- This link joins a robot's elbow to its tilting wrist. Datum: the wrist's level axis where it crosses the forearm's own axis.
- Elbow reducer, 133 mm behind: 52 mm output, eight M4 on a 36 mm circle, one 4 mm dowel. A 10 mm harness comes through its middle.
- Wrist: 56 mm wide, radius 43 mm, swings ±120°. The collar on its front is 57.6 mm over its flats, reaches 66 mm from the axis and swings in between the cheeks.
- Wrist reducer, drive side: 75 mm flange, 6 mm thick, outer face 41 mm from the middle; 60 mm body; twelve M3 on a 68 mm circle, one 3 mm dowel.
- Pivot, other side: 52 mm flange seated 35 mm from the middle, 38 mm spigot, four M3 on a 45 mm circle.
- Servo motor, 40 mm square and 72 mm long, lies across the link, 87 mm behind the axis and 15 mm off the forearm's own; it slides ±1.5 mm to tighten a belt, on a 41 x 62 mm plate held by three M3.
- Peak torques: 36 N m along the link, 23 N m at the wrist.
- Covers close both sides 41 mm from the middle, with five M3 on the pivot's side and four on the drive side.
- Wrist stop: a 5 mm pin through the pivot's cheek, 31.5 mm from the axis. The same side takes a harness clip and an earth screw, both M4.
- On the wall away from the motor: inside, an air manifold with two valves, held by two M3 110 mm behind the axis, its ports in a 36 x 24 mm window; outside, a 22 mm square socket 82 mm behind, four M2.5 on a 16 mm square.
- The elbow's casing ends 136 mm behind; a 4 mm key across the seam sets the zero.
- 1,500 a year.

A wrist held on both sides and a motor lying across the link make this a fork with a box behind it. I sand cast it in A356, with walls of about 4.5 mm, and mill it after heat treatment.

The fork's inner faces are milled 60 mm apart, 2 mm clear of the wrist on each side and 1.2 mm clear of its collar. At both seats 5 mm of cheek remains. The outside is rounded about the joint, 42 mm out at the inner faces and 41 mm at the covers, just inside the wrist's own 43.

The root is 7 mm thick, and 5 mm where the reducer's output is let into it. Its eight M4 hold 8 × 4,000 × 0.15 × 0.018 = 86 N m by friction, well over 36. Their heads lie deep inside, so the floor of the fork has a 47 mm hole: the heads reach 43 mm across and a straight driver gets to all of them while the wrist, the motor and the valves are out.

The motor passes through a window 41 x 44 mm in the drive cheek, which gives the belt its travel.

CAD program (build123d, mm):

```python
"""Forearm, drawn upright: z = 0 on the wrist's axis, which is y; the elbow lies toward -z, the drive side toward +y."""

import math
from collections import namedtuple
from functools import cache
from types import SimpleNamespace as Sizes
from build123d import *

X, Y, Z = Vector(1, 0, 0), Vector(0, 1, 0), Vector(0, 0, 1)
SIDES = (1, -1)
ON_FACE = (Align.CENTER, Align.CENTER, Align.MIN)
FOREARM_LENGTH = 300
PITCH = {2: 0.4, 2.5: 0.45, 3: 0.5, 4: 0.7, 5: 0.8, 6: 1, 8: 1.25, 10: 1.5}
TAP_DRILL = {2: 1.6, 2.5: 2.05, 3: 2.5, 4: 3.3, 5: 4.2, 6: 5, 8: 6.8, 10: 8.5}
CLEAR = {2: 2.4, 2.5: 2.9, 3: 3.4, 4: 4.5, 5: 5.5, 6: 6.6, 10: 11}
STOCK = 1.5
LEAD_IN, EDGE = 0.5, 0.3  # chamfer of a seat, and of a turned edge
ELBOW = Sizes(front=164, wall=7, seam=-42, cheek=49, seat=137, pilot=15, web=7, side=11, bulkhead=9, screws=(23, 38),
              post=Vector(-6.5, -16, -0.5), post_d=6, guides=(186, 340), guide_d=8, tongue=Vector(35.5, 9, -10), earth=Vector(0, -31, -39))
FOREARM = Sizes(back=-135, r=43, taper=0.5, wall=4.5, gap=30, cast=28.5, seat=35, seam=41, crown=2, bulkhead=7,
                slot=[(-58, -74), (-25, -56), (25, -56), (58, -74)], screw_r=32, screw_x=33, screws=(-20, -48, -124),
                faced=(-45, 19.05), access=47, roof=-37, clip=(0, -50), earth=Vector(-22, -38.5, -42),
                window=(36, 24, 4), socket=(15, -82), pad=-42)
WRIST = Sizes(front=41, room=37, side=18.5, web=17.5, bore=38, cheek=28, screw=Vector(-33, -9, 35))
ZERO_NOTCH = Sizes(width=4, depth=1.5, length=5)  # for a key laid across the seam with the elbow, which sets the zero
DOWEL_4, DOWEL_3 = Sizes(d=4, length=10, long=16, pressed=5), Sizes(d=3, length=8, pressed=3.5)
FLAT_20 = Sizes(size=20, length=26, plate=11, cam=6, race=8, flange=79, t=7, pcd=71, n=8, m=3, body=64, out=52,
                face_pcd=36, face_n=8, face_m=4, dowel=DOWEL_4, dowel_at=270)
FLAT_17 = Sizes(size=17, length=20, plate=6.5, cam=5, race=7, flange=75, t=6, pcd=68, n=12, m=3, body=60, out=52,
                face_pcd=26, face_n=8, face_m=3, dowel=DOWEL_3, dowel_at=270)
FLAT_14 = Sizes(size=14, length=20, plate=8, cam=4, race=5, flange=55, t=9, pcd=49, n=6, m=3, body=41, out=36,
                face_pcd=29, face_n=8, face_m=2.5, dowel=DOWEL_3, dowel_at=180, hub=(12, 4.5))
PILOT = 2
SMALL = Sizes(gear=FLAT_20, stator=50, stack=8, air=35, shoe=0.75, slot=4.5, rotor=28, case=62, flange=4, spigot=52.5, bore=19.5, flat=0.6, brake=16,
              bearing=(25, 37, 7), seal=(24, 32, 4), tip_seal=(22, 28, 4), tube=(17, 18.5), grommet=(10, 18),
              o_ring=54, screw=30, spring=Sizes(d=36.6, bore=31.4, t=0.4, height=1.6, free=3, newtons=50))
O_RING = Sizes(cord=1.5, width=2, depth=1.15)  # face groove: 23% squeeze, 77% full
SERVO_40 = Sizes(frame=40, corners=52, pcd=46, m=3, pilot=30, pilot_t=1.5, stator=36, brake=21, encoder=15, shaft=6, flat=1, reach=14.5)
HTD = Sizes(pitch=3, back=0.8, land=0.38, tooth=1.1, groove=1.28, mouth=2, relief=3.175, lift=0.7)
BELT_5 = Sizes(gear=FLAT_17, servo=SERVO_40, teeth=82, small=20, large=26, width=6, centre=4.3, x=15,
               hub=(14, 5), rim=(23, 1), set_screw=(3, 4), input=(17, 23, 4), tail=(4, 9, 4), pcd=12, n=4, m=2.5,
               plate=2.28, pads=[(41, 62, 7, 0)], slots=[(-11, 24.5), (11, 24.5), (0, -24.5)])
BELT_SLACK = 1.5
STOP_5 = Sizes(r=31.5, angle=150, d=5, length=18, boss=11)
PIVOT_5 = Sizes(fork=FOREARM, link=WRIST, flange=52, t=3, pcd=45, spigot=38, bore=20, mouth=30, bearing=(25, 37, 7), clock=0)
CLIP = Sizes(t=1.2, width=10, arm=8, end=5, trunk=11, branch=4)
MANIFOLD = Sizes(t=11, y0=-29, y1=27, z=-110, length=24, rows=(-115.5, -104.5), supply=3, ports=6, direct=-15, screws=(-25, 22))
SIGNAL_SOCKET = Sizes(flange=22, t=2, holes=16, m=2.5, shell=14, height=7, tail=13, depth=10)


def facing(spot, out):
    """The place at spot whose z points along out."""
    return Plane(Vector(spot), x_dir=Y if abs(out.X) > 0.9 else X, z_dir=out).location


def ring(centre, out, pcd, count, start=None):
    """A bolt circle; it straddles the axes unless a start angle is given."""
    start = 180 / count if start is None else start
    return [(facing(centre, out) * Rot(0, 0, start + 360 * k / count) * Pos(pcd / 2, 0, 0)).position for k in range(count)]


def square(centre, out, w, h=None):
    return [(facing(centre, out) * Pos(a * w / 2, b * (h or w) / 2, 0)).position for a in SIDES for b in SIDES]


def moved(spots, step):
    return [Vector(spot) + step for spot in spots]


def polar(r, angle):
    return r * math.cos(math.radians(angle)), r * math.sin(math.radians(angle))


Cut = namedtuple("Cut", "name kind size depth spots out above open angle", defaults=(0, 0, 0))


def pitch_radius(teeth):
    return teeth * HTD.pitch / (2 * math.pi)


def belt_centres(b):
    free = (b.teeth - (b.small + b.large) / 2) * HTD.pitch
    return (free + math.sqrt(free ** 2 - 8 * pitch_radius(b.large - b.small) ** 2)) / 4


def belt_drop(b):
    """How far the motor lies below its joint."""
    return math.sqrt(belt_centres(b) ** 2 - b.x ** 2)


def flange_holes(g, centre, out=Z):
    return ring(centre, out, g.pcd, g.n, 0 if g is FLAT_14 else None)


def face_holes(g, centre, out=Z):
    return ring(centre, out, g.face_pcd, g.face_n)


def dowel_hole(g, pcd, centre, out=Z, turned_by=0):
    return ring(centre, out, pcd, 1, g.dowel_at + turned_by)


def on_side(points, y):
    return [Vector(x, y, z) for x, z in points]


def stop_spot(stop, y, z):
    up, forward = polar(stop.r, stop.angle)
    return Vector(forward, y, z + up)


def reducer_seat(link, g, z, pilot, turned_by=180):
    """A reducer's flange sits in the drive cheek."""
    centre = Vector(0, link.seat, z)
    wall = link.seat - link.gap
    return [Cut("reducer seat", "pocket", g.flange + 1, 0, [centre], Y, g.t, pilot - 4),
            Cut("reducer pilot", "bore", pilot, wall + 0.5, [centre], Y, open=pilot - 4),
            Cut("reducer screws", "tap", g.m, wall + STOCK + 1.5, flange_holes(g, centre, Y), Y),
            Cut("cheek dowel", "ream", g.dowel.d, wall + 1, dowel_hole(g, g.pcd, centre, Y, turned_by), Y)]


def pivot_seat(p, z):
    centre, wall = Vector(0, -p.fork.seat, z), p.fork.seat - p.fork.gap
    return [Cut("pivot seat", "pocket", p.flange + 1, 0, [centre], -Y, p.fork.seam - p.fork.seat, p.spigot - 4),
            Cut("pivot pilot", "bore", p.spigot, wall + 0.5, [centre], -Y, open=p.spigot - 4),
            Cut("pivot screws", "tap", 3, wall + STOCK + 1.5, ring(centre, -Y, p.pcd, 4, 45 + p.clock), -Y)]


def zero_notch(rim, way, out):
    """rim: the edge of a face that looks along out; way: outward from it."""
    n = ZERO_NOTCH
    return Cut("zero notch", "pocket", (10, n.width, 1.9), n.length, [rim + way * (5 - n.depth)], out)


def earth_point(spot, out, above=STOCK + 1):
    """Bare metal for an earth screw."""
    return [Cut("earth face", "spot", 12, 0, [spot], out, above), Cut("earth screw", "tap", 4, 11.5, [spot], out)]


def clip_screw(link, d):
    return Vector(link.clip[0] + d / 2 + CLIP.arm, -link.seat, link.clip[1])


def clip_seat(link, d):
    screw = clip_screw(link, d)
    return [Cut("clip seat", "pocket", (d + 20, CLIP.width + 4, 4.5), 0, [screw - X * (d / 2 + 2)], -Y, STOCK + 1),
            Cut("clip screw", "tap", 4, link.seat - link.gap + STOCK + 1.5, [screw], -Y)]


def motor_spot(link, b, z):
    return Vector(b.x, link.seat, z - belt_drop(b))


def plate_screws(link, b, z):
    return moved(on_side(b.slots, 0), motor_spot(link, b, z))


def motor_seat(link, b, z):
    """A servo hangs through the drive cheek on its sliding plate."""
    centre, wall, frame = motor_spot(link, b, z), link.seat - link.gap, b.servo.frame
    rim, slide = link.seam - link.seat, 2 * BELT_SLACK + 1
    return [*[Cut("plate seat", "pocket", (w + 1, h + slide, corner + 0.5), 0, [centre + Z * up], Y, rim) for w, h, corner, up in b.pads],
            Cut("motor window", "pocket", (frame + 1, frame + slide, 5), wall + 0.5, [centre], Y, open=frame - 4),
            Cut("plate screws", "tap", b.servo.m, wall + 1.5, plate_screws(link, b, z), Y)]


def cover_taps(drive_side, cable_side, seam):
    """The drive side's other screws go into the reducer's flange."""
    return [Cut("cover screws", "tap", 3, 6.5, on_side(points, s * seam), Y * s) for s, points in zip(SIDES, (drive_side, cable_side))]


J4_FACE = ELBOW.seat + SMALL.flange + FLAT_20.length - FOREARM_LENGTH
FOREARM_SCREWS = [(0, FOREARM.screw_r)] + [(s * FOREARM.screw_x, z) for z in FOREARM.screws[::2] for s in SIDES]
FOREARM_BELT_SCREWS = [polar(FOREARM.screw_r, a) for a in (30, 150)] + [(s * FOREARM.screw_x, z) for z in FOREARM.screws[1:] for s in SIDES]
FOREARM_TIES, FOREARM_BELT_TIES = (90, 0, 180, -45, 225), (30, 150, 0, 180, -45, 225)
USER_SOCKET = Vector(FOREARM.pad, *FOREARM.socket)
MANIFOLD_SCREWS = [Vector(FOREARM.roof, y, MANIFOLD.z) for y in MANIFOLD.screws]
FOREARM_CUTS = [
    Cut("output pilot", "bore", FLAT_20.out, PILOT, [Z * FOREARM.back], -Z),
    Cut("grommet seat", "drill", SMALL.grommet[1], FOREARM.bulkhead, [Z * J4_FACE], -Z),
    Cut("output screws", "drill", CLEAR[4], FOREARM.bulkhead, face_holes(FLAT_20, Z * J4_FACE), -Z),
    Cut("output dowel", "ream", DOWEL_4.d, FOREARM.bulkhead, dowel_hole(FLAT_20, FLAT_20.face_pcd, Z * J4_FACE), -Z),
    Cut("screw head face", "pocket", (56.5, 17, 8), FLAT_20.face_pcd + 10, [Vector(0, -FLAT_20.face_pcd / 2 - 5, FOREARM.back + FOREARM.bulkhead + 8.5)], -Y),
    zero_notch(Vector(FOREARM.r + FOREARM.taper, 0, FOREARM.back), X, -Z), *earth_point(FOREARM.earth, -Y),
    *reducer_seat(FOREARM, FLAT_17, 0, FLAT_17.body), *motor_seat(FOREARM, BELT_5, 0),
    *pivot_seat(PIVOT_5, 0), Cut("stop pin", "ream", STOP_5.d + 0.03, FOREARM.seam - FOREARM.gap + 1, [stop_spot(STOP_5, -FOREARM.seam, 0)], -Y),
    *clip_seat(FOREARM, CLIP.branch), *cover_taps(FOREARM_BELT_SCREWS[2:], FOREARM_SCREWS, FOREARM.seam),
    Cut("port window", "pocket", FOREARM.window, 0.5, [Vector(FOREARM.roof, MANIFOLD.supply - MANIFOLD.ports, MANIFOLD.z)], -X, 7),
    Cut("socket seat", "pocket", (SIGNAL_SOCKET.flange + 2, SIGNAL_SOCKET.flange + 2, 4), 0, [USER_SOCKET], -X, 2),
    Cut("socket hole", "drill", SIGNAL_SOCKET.tail + 0.5, 6, [USER_SOCKET], -X),
    Cut("socket screws", "tap", SIGNAL_SOCKET.m, 6, square(USER_SOCKET, X, SIGNAL_SOCKET.holes), -X),
    Cut("manifold screw heads", "spot", 6, 0, moved(MANIFOLD_SCREWS, -X * 3), -X, 4),
    Cut("manifold screws", "drill", CLEAR[3], 4, moved(MANIFOLD_SCREWS, -X * 3), -X)]


def rounds(spots, out, d, length, mode=Mode.ADD, draft=0):
    """Round bosses or holes that stand on the spots."""
    with Locations(*[facing(spot, out) for spot in spots]):
        if draft:
            Cone(d / 2, d / 2 - length * math.tan(math.radians(draft)), length, align=ON_FACE, mode=mode)
        else:
            Cylinder(d / 2, length, align=ON_FACE, mode=mode)


def slab(spot, out, size, length, mode=Mode.ADD, draft=0):
    """A rounded rectangle (width, height, corner) that stands on the spot."""
    with BuildSketch(facing(spot, out)) as outline:
        RectangleRounded(*size)
    extrude(outline.sketch, length, dir=out, taper=draft, mode=mode)


def beyond(spot, out):
    """Takes away all that lies beyond a plane."""
    with Locations(facing(spot, out)):
        Box(1000, 1000, 500, align=ON_FACE, mode=Mode.SUBTRACT)


def lugs(spots, ties, out, d, length, draft=0):
    """Leaves screw bosses standing in a room, each tied to its wall."""
    with BuildSketch(Plane(facing(spots[0], out))) as outline:
        for spot, tie in zip(spots, ties):
            here = (facing(spots[0], out).inverse() * Pos(spot)).position
            with Locations(Pos(here.X, here.Y) * Rot(0, 0, -tie if out.Y > 0 else tie) * Pos(12, 0)):
                SlotCenterToCenter(24, d)
    extrude(outline.sketch, length, dir=out, taper=-draft, mode=Mode.SUBTRACT)


def cast_boss(face, out, d, height):
    """Leaves a round boss standing in a room, with stock on its face."""
    rounds([face + out * STOCK], -out, d, height + STOCK, Mode.SUBTRACT, -2)


def cutter(cut):
    """What one cut takes away, down from z = 0."""
    deep = cut.above + cut.depth
    with BuildPart() as tool:
        if cut.kind == "groove":
            width, r, start, end = cut.size
            with BuildSketch():
                SlotArc(Edge.make_circle(r, start_angle=start, end_angle=end), width)
            extrude(amount=-deep)
        elif cut.kind == "gland":
            turn(stepped(-deep, [(cut.size + 2 * O_RING.width, 0)], [(cut.size, 0)], 0))
        elif isinstance(cut.size, tuple):
            slab(Z * 0, -Z, cut.size, deep)
        else:
            r = cut.size / 2
            wall = [(r + LEAD_IN, 0), (r, -LEAD_IN), (r, -deep)] if cut.kind == "bore" else [(r, 0), (r, -deep)]
            if cut.kind in ("tap", "ream"):
                core, run_out = pilot_hole(cut)
                wall += [(core / 2, -deep), (core / 2, -deep - run_out)]
            turn([(0, 0), *wall, (0, wall[-1][1])])
    return tool.part


def machine(cuts):
    tools = [facing(spot + cut.out * cut.above, cut.out) * Rot(0, 0, cut.angle) * tool
             for cut, tool in zip(cuts, map(cutter, cuts)) for spot in cut.spots]
    if tools:
        add(tools, mode=Mode.SUBTRACT)


def pilot_hole(cut):
    """The drill before a tap or reamer, and how much deeper it goes."""
    return (TAP_DRILL[cut.size], 2 * PITCH[cut.size]) if cut.kind == "tap" else (round(cut.size - 0.2, 1), 1)


def turn(profile, mode=Mode.ADD):
    """Revolves (radius, z) points about z."""
    with BuildSketch(Plane.XZ) as section:
        Polygon(*profile, align=None)
    revolve(section.sketch, Axis.Z, mode=mode)


def stepped(start, outside, inside, edge=EDGE):
    """The section of a turned piece from z = start: steps of (diameter, up to z), every outer corner chamfered."""
    def stairs(steps):
        starts = [start] + [z for _, z in steps]
        return [(d / 2, z) for (d, end), begin in zip(steps, starts) for z in (begin, end)]
    corners = [Vector(*p) for p in stairs(outside) + stairs(inside)[::-1]]
    profile = []
    for before, here, after in zip(corners[-1:] + corners, corners, corners[1:] + corners):
        a, b = here - before, after - here
        outer = edge and here.X > 0 and a.cross(b).Z > 0
        profile += [here - a.normalized() * edge, here + b.normalized() * edge] if outer else [here]
    return [(p.X, p.Y) for p in profile]


def forearm_outline(y, inset, back=0):
    r, h, z = FOREARM.r - inset, FOREARM.r + FOREARM.taper - inset, FOREARM.back + back
    return Wire([Edge.make_line((h, y, z), (r, y, 0)), Edge.make_three_point_arc((r, y, 0), (0, y, r), (-r, y, 0)),
                 Edge.make_line((-r, y, 0), (-h, y, z)), Edge.make_line((-h, y, z), (h, y, z))])


def crowned(link, half, wall=0):
    """y and inset of three sections across a link."""
    return [(y, wall + link.crown * (y / link.seam) ** 2) for y in (-half, 0, half)]


def fork_slot(link, top, walled=False):
    """The slot between a fork's cheeks or, walled, the slot with its cheeks and floor."""
    with BuildPart() as slot:
        with BuildSketch(Plane.XZ) as outline:
            Polygon(*link.slot, (link.slot[-1][0], top), (link.slot[0][0], top), align=None)
            fillet(outline.vertices(), 8)
            if walled:
                offset(amount=link.wall)
        extrude(amount=link.seat + STOCK if walled else link.cast, both=True)
        fillet(slot.edges().filter_by(Plane.XZ), 6 if walled else 3)
    return slot.part


@cache
def forearm_form():
    with BuildPart() as form:
        add(Solid.make_loft([forearm_outline(y, inset, inset - FOREARM.crown - 1) for y, inset in crowned(FOREARM, FOREARM.seam + STOCK)]))
    return form.part


@cache
def forearm_core():
    f, frame = FOREARM, SERVO_40.frame
    with BuildPart() as core:
        add(Solid.make_loft([forearm_outline(y, inset, f.bulkhead) for y, inset in crowned(f, f.seam + 14, f.wall)]))
        add(fork_slot(f, 60, walled=True), mode=Mode.SUBTRACT)
        slab(Vector(0, f.gap, -100), Y, (100, 100, 5), f.seat + STOCK - f.gap, Mode.SUBTRACT)  # motor wall
        slab(Vector(f.roof, 0, -100), -X, (2 * f.gap + 4, 80, 3), 5, Mode.SUBTRACT)  # pad for manifold and socket
        for s, points, ties in ((1, FOREARM_BELT_SCREWS[2:], FOREARM_BELT_TIES[2:]), (-1, FOREARM_SCREWS, FOREARM_TIES)):
            lugs(on_side(points, s * (f.seam - 11)), ties, Y * s, 9, 30, draft=2)
        cast_boss(stop_spot(STOP_5, -f.seam, 0), -Y, STOP_5.boss, f.seam - f.seat)
        cast_boss(f.earth, -Y, 10, 3)
        cast_boss(Z * (f.back + f.bulkhead), Z, FLAT_20.face_pcd + 8, 1)  # under the heads of the elbow reducer's screws
        slab(motor_spot(f, BELT_5, 0) + Y * 4, -Y, (frame - 3, frame, 6), 12)
        add(fork_slot(f, 60))
        rounds([Y * 0], Y, FLAT_17.body - 4, f.seam)
        rounds([Y * 0], -Y, PIVOT_5.spigot - 4, f.seam)
        rounds([Z * (f.slot[1][1] + 2)], -Z, f.access, 14)  # a driver reaches the elbow reducer's screws through this hole
    return core.part


with BuildPart() as forearm:
    add(forearm_form())
    add(forearm_core(), mode=Mode.SUBTRACT)
    for spot, out in ((Y * FOREARM.seam, Y), (-Y * FOREARM.seam, -Y), (Z * FOREARM.back, -Z)):
        beyond(spot, out)
    start, run_out = FOREARM.faced
    slab(-X * 50, X, (2 * FOREARM.gap, run_out - 2 * start, run_out / 2), 100, Mode.SUBTRACT)  # inner faces of the cheeks
    machine(FOREARM_CUTS)

result = forearm.part
```
